Design the lowest plate of a 40 kg indoor guide robot, 200 a year. It carries everything, and its weight should help against pushes at the head.

Datum: plan centre, x across, y rearward; underside 70 mm above the floor.

- Bolted through: castors, M6 on 48 mm squares at ±156/±180; wheel guides, M6 at ±140/±44; frame posts, M5 at ±150/±108; contact block, M4 at ±15/211.
- Screwed from above, M4: battery tunnel ±92/−42 and −108; motor controller ±70/102 and 158; cover lugs ±192.4/±94.8; lead clips ±113/92; switch −93 and −67/211.5.
- From below: lamp, M3 at ±88/−200; its lead's 14 mm grommet at −112/−128.

The 140 mm drive wheels (x 159 to 208, axles level with the underside) and their carriers (x 125 to 155, 44 long, 48 at their feet) move vertically through the plate. Motor leads pass at x 100 to 105. The covers leave 425 × 450 mm.

The plate has to be stiff, flat and heavy, which points to steel. At 6 mm it weighs 7.4 kg. Aluminium of the same thickness would take away 4.8 kg, and with it 47 N × 0.156 m = 7 N m of resistance to tipping over the castors.

It is laser-cut from S235, so all openings come in one cut without a tool. The outline is 412 × 436 mm with R40 corners. Each side has a notch 152 mm long, which leaves 6 mm before and behind the wheel. It runs into a 52 mm window that clears the carrier by 4 mm and its foot by 2 mm at each end, and lets the motor lead through.

Whatever is screwed on from one side gets a thread in the plate, so no nuts are needed under the battery. Castors, guides, posts and contact block get clearance holes. The edges are broken by 0.3 mm where hands reach them, and the plate is powder-coated with its threads masked.

The part in build123d (millimetres):

```python
"""Chassis plate."""

import math
from build123d import *

WALL = 3  # formed ABS covers
PROUD = 0.04
PLAN_DRAFT = 2.6  # the covers narrow toward front and back
BASE_LEAN = 3
BASE_HALF_W = 227
KNEE_Z = 53
PLATE = 4
CLEAR = {3: 3.4, 4: 4.5, 5: 5.5, 6: 6.6}
WHEEL_D = 140
TRACK = 370
CASTOR_H = 70
CASTOR_HOLES = 48
CASTOR_X, CASTOR_Y = 156, 180
CHASSIS_T, CHASSIS_W, CHASSIS_D, CHASSIS_R = 6, 412, 436, 40
CHASSIS_Z1 = CASTOR_H + CHASSIS_T
POST_L = 178
POST_X = 150
POST_Y = 108
PROFILE_SCREW = 5
DECK_Z0 = CHASSIS_Z1 + POST_L
DECK_Z1 = DECK_Z0 + PLATE
GUIDE_X = 140
GUIDE_Y = 44
CARRIER_BELLY = 44
BATTERY_W = 150
STRAP_Y = -75
STRAP_L = 90
DRIVER_Y = 130
LAMP_Y = -200
LAMP_SCREW_X = 88
BLOCK_Y0 = 206
SWITCH_X = -80
SWITCH_Y = 202
LUG_HOLE = 26
LOW_LUG_Y = 96
HIGH_LUG_Y = 126
SIDES = (-1, 1)


def tan(degrees):
    return math.tan(math.radians(degrees))


def both(*points):
    """Each point and its twin on the other side of x = 0."""
    return [(side * p[0], *p[1:]) for p in points for side in SIDES]


def four(x, y):
    return both((x, -y), (x, y))


def base_inset(z):
    return (z - KNEE_Z) * tan(BASE_LEAN)


def shifted(points, dx, dy):
    return [(x + dx, y + dy) for x, y in points]


def base_side_x(y, z):
    return BASE_HALF_W - base_inset(z) - abs(y) * tan(PLAN_DRAFT)


def lug_place(x, y, z, gap):
    """A lug whose pad lies that gap inside a side wall at x."""
    side, end = math.copysign(1, x), math.copysign(1, y)
    return Pos(x - side * (WALL + gap + 0.01), y, z) * Rot(0, 0, 90 - side * 90 + side * end * PLAN_DRAFT)


def lug_hole(place):
    at = (place * Pos(-LUG_HOLE, 0)).position
    return at.X, at.Y


BASE_LUGS = [lug_place(s * base_side_x(y, z), end * y, z, PROUD) for y, z in ((LOW_LUG_Y, CHASSIS_Z1), (HIGH_LUG_Y, DECK_Z1)) for end in SIDES for s in SIDES]
LOW_LUG_SCREWS, HIGH_LUG_SCREWS = ([lug_hole(p) for p in lugs] for lugs in (BASE_LUGS[:4], BASE_LUGS[4:]))
CASTORS = four(CASTOR_X, CASTOR_Y)
CASTOR_BOLTS = [p for x, y in CASTORS for p in shifted(four(CASTOR_HOLES / 2, CASTOR_HOLES / 2), x, y)]
POSTS, GUIDES = four(POST_X, POST_Y), [(s * GUIDE_X, y) for s in SIDES for y in (-GUIDE_Y, GUIDE_Y)]
STRAP_SCREWS = shifted(four(BATTERY_W / 2 + 17, STRAP_L / 2 - 12), 0, STRAP_Y)
DRIVER_SCREWS = shifted(four(70, 28), 0, DRIVER_Y)
LAMP_SCREWS = both((LAMP_SCREW_X, LAMP_Y))
BLOCK_SCREWS = both((15, BLOCK_Y0 + 5))
SWITCH_FEET = shifted(both((13, 9.5)), SWITCH_X, SWITCH_Y)
CLIP_D = 5
CLIP_LEG = 8
MOTOR_LEAD_X = GUIDE_X - 37.5
CLIP_Y = 92
CLIP_SCREWS = both((MOTOR_LEAD_X + CLIP_D / 2 + CLIP_LEG, CLIP_Y))
CHASSIS_TAPS = {4: DRIVER_SCREWS + LOW_LUG_SCREWS + STRAP_SCREWS + CLIP_SCREWS + SWITCH_FEET, 3: LAMP_SCREWS}
LAMP_HOLE = (-112, -128)
GROMMET_HOLE = 14


def holes(points, d):
    with Locations(*points):
        Circle(d / 2, mode=Mode.SUBTRACT)


def threads(taps):
    for d, points in taps.items():
        holes(points, d)


def window(at, w, h, r):
    with Locations(at):
        RectangleRounded(w, h, r, mode=Mode.SUBTRACT)


with BuildPart() as plate:
    with BuildSketch() as plan:
        RectangleRounded(CHASSIS_W, CHASSIS_D, CHASSIS_R)
        for s in SIDES:
            window((s * (TRACK / 2 + 23), 0), 100, WHEEL_D + 12, 6)
            window((s * GUIDE_X, 0), 84, CARRIER_BELLY + 8, 6)
        fillet([v for v in plan.vertices() if abs(v.X) > GUIDE_X and abs(v.Y) < WHEEL_D / 2 + 7 and (abs(v.X) > CHASSIS_W / 2 - 1 or abs(v.Y) < 30)], 3)
        holes(GUIDES + CASTOR_BOLTS, CLEAR[6])
        holes(POSTS, CLEAR[PROFILE_SCREW])
        holes(BLOCK_SCREWS, CLEAR[4])
        holes([LAMP_HOLE], GROMMET_HOLE)
        threads(CHASSIS_TAPS)
    extrude(amount=CHASSIS_T)

result = plate.part
```
